A fire ring main above ground changes from level to 9 degrees downhill, and we need the first downhill length, 100 a year. Take the point where the two centre lines meet as datum. The level pipe there is 159 mm outside with a 6 mm wall. The site's next pipe, also 159 mm outside, is butt welded on 470 mm down the slope. The piece carries water at up to 16 bar, stands outdoors all year, and has a small control box fixed to it that someone may lean on with 200 N.

Nine degrees is too little to justify a bend, so this is a straight steel tube with a mitre at its upper end. I split the angle equally: each pipe is cut at 4.5 degrees, so both ends show the same oval and their outsides line up all round for the weld. The lower end is cut square, 470 mm along the centre line, for the site's butt weld.

The tube is S235, like ordinary weldable pipe, 159 mm outside with a 4.5 mm wall. At 16 bar the hoop stress is 1.6 × 75 / 4.5 = 27 MPa, which leaves plenty for the box and for rust. The level pipe's wall is 1.5 mm thicker, so a small step remains inside the joint. Two saw cuts give the length and both end angles, but they don't finish the piece. A 4.5 mm wall with square edges, welded from outside alone, won't surely fuse through to the bore. So both ends are ground to a 30 degree bevel all round, leaving 1.5 mm of the edge square at the bore. The pipes they meet need the same bevel, 3 mm deep from outside, so that each weld has a 60 degree groove. I ask this of the level pipe's designer and of the site.

The part in CadQuery (millimetres):

```python
"""Sloping main."""

from math import cos, radians, sin, tan
import cadquery as cq

MAIN_D = 159
MAIN_WALL = 4.5
MAIN_SLOPE, SLOPE_LENGTH = 9, 470
WELD_BEVEL, WELD_LAND = 30, 1.5  # degrees; what stays square at the bore
start = -SLOPE_LENGTH
end = 20
mitre_at = 0
lean = -MAIN_SLOPE / 2
wall = MAIN_WALL

radius = MAIN_D / 2
bevel = wall - WELD_LAND


def mitre_ellipse(x, growth):
    """The main's outline in the mitre's direction at x, grown by an even amount."""
    plane = cq.Plane(
        origin=(x, 0, 0),
        xDir=(0, 1, 0),
        normal=(cos(radians(lean)), 0, sin(radians(lean))),
    )
    return (
        cq.Workplane(plane)
        .ellipse(radius + growth, radius / cos(radians(lean)) + growth)
        .val()
    )


# both ends are bevelled for their butt welds
pipe = (
    cq.Workplane("XY")
    .polyline(
        [
            (start, radius - wall),
            (start, radius - bevel),
            (start + bevel * tan(radians(WELD_BEVEL)), radius),
            (end, radius),
            (end, radius - wall),
        ]
    )
    .close()
    .revolve(360, (0, 0, 0), (1, 0, 0))
)

# the mitre and its bevel, flaring back past the far end of the pipe
reach = end - start
mitre = cq.Solid.makeLoft(
    [
        mitre_ellipse(mitre_at, -bevel),
        mitre_ellipse(mitre_at - reach, reach / tan(radians(WELD_BEVEL)) - bevel),
    ],
    True,
)

result = pipe.intersect(cq.Workplane(obj=mitre))
```
